Four of these hold up a drone, each leaning 21.5 degrees from upright. Measured from the lower end, a skid fitting bored 18.05 mm holds the leg from 0 to 22 mm. A ring bored 18.1 mm, which ties it to the battery cage, sits from 358.6 to 384.6 mm with an M4 cross bolt at 371.6 mm. A body socket of the same bore takes it from 475.3 mm to its top end at 502 mm, with an M4 cross bolt at 487.3 mm. Both bolts lie level, square to the plane in which the leg leans. In a hard landing 122 N pushes straight up at a point 10 mm below the lower end. The leg must be light and stand wet paving; 800 a year are needed.

A landing bends the leg, because it leans. Of the 122 N, 45 N acts across it, and at the lower edge of the cage ring that makes 45 × 369 = 16.6 N m.

The fittings set 18 mm outside. With a 1.5 mm wall the stress is 56 MPa, about a tenth of what roll-wrapped carbon-epoxy tube bears in bending. That margin is useful, since landings vary and legs get knocked. The tube weighs about 62 g and doesn't corrode.

It is sawn to 502 mm and cross-drilled 4.2 mm for the two M4 bolts. The holes lie at the sides, on the neutral line of the bending, so they cost little strength where the load is highest. The upper hole stays 14.7 mm from the tube's end, enough to keep the bolt from tearing out.

The part in build123d (millimetres):

```python
"""Leg."""

import math
from build123d import *

LOWER_Z = 507.5
SKID_Z = 15
LEG_D = 18
LEG_WALL = 1.5
LEG_SPLAY = 21.5
LEG_FROM = 10
LEG_L = 502
LEG_BOLT = 32
HOLDER_Z = 370
HANGING = (Align.CENTER, Align.CENTER, Align.MAX)


def cos(angle):
    return math.cos(math.radians(angle))


def facing(point, way):
    """A place at `point` whose z axis looks along `way`."""
    return Location(Plane(point, z_dir=way))


def drilled(d, depth):
    """A plain hole down from each current place."""
    Cylinder(d / 2, depth, align=HANGING, mode=Mode.SUBTRACT)


LEG_TOP, LEG_HOLDER = ((z - SKID_Z) / cos(LEG_SPLAY) for z in (LOWER_Z, HOLDER_Z))


def tube(d, wall, length, holes=()):
    """A tube along x from 0; holes are (station, the way that the hole looks, diameter), each through one wall."""
    with BuildPart() as cut_tube:
        with BuildSketch(Plane.YZ):
            Circle(d / 2)
            Circle(d / 2 - wall, mode=Mode.SUBTRACT)
        extrude(amount=length)
        for x, way, size in holes:
            with Locations(facing(Vector(x, 0, 0) + Vector(way) * d / 2, way)):
                drilled(size, d / 2)
    return cut_tube.part


LEG = (LEG_D, LEG_WALL, LEG_L, [(s - LEG_FROM, (0, side, 0), 4.2) for s in (LEG_HOLDER, LEG_TOP - LEG_BOLT) for side in (-1, 1)])

result = tube(*LEG)
```
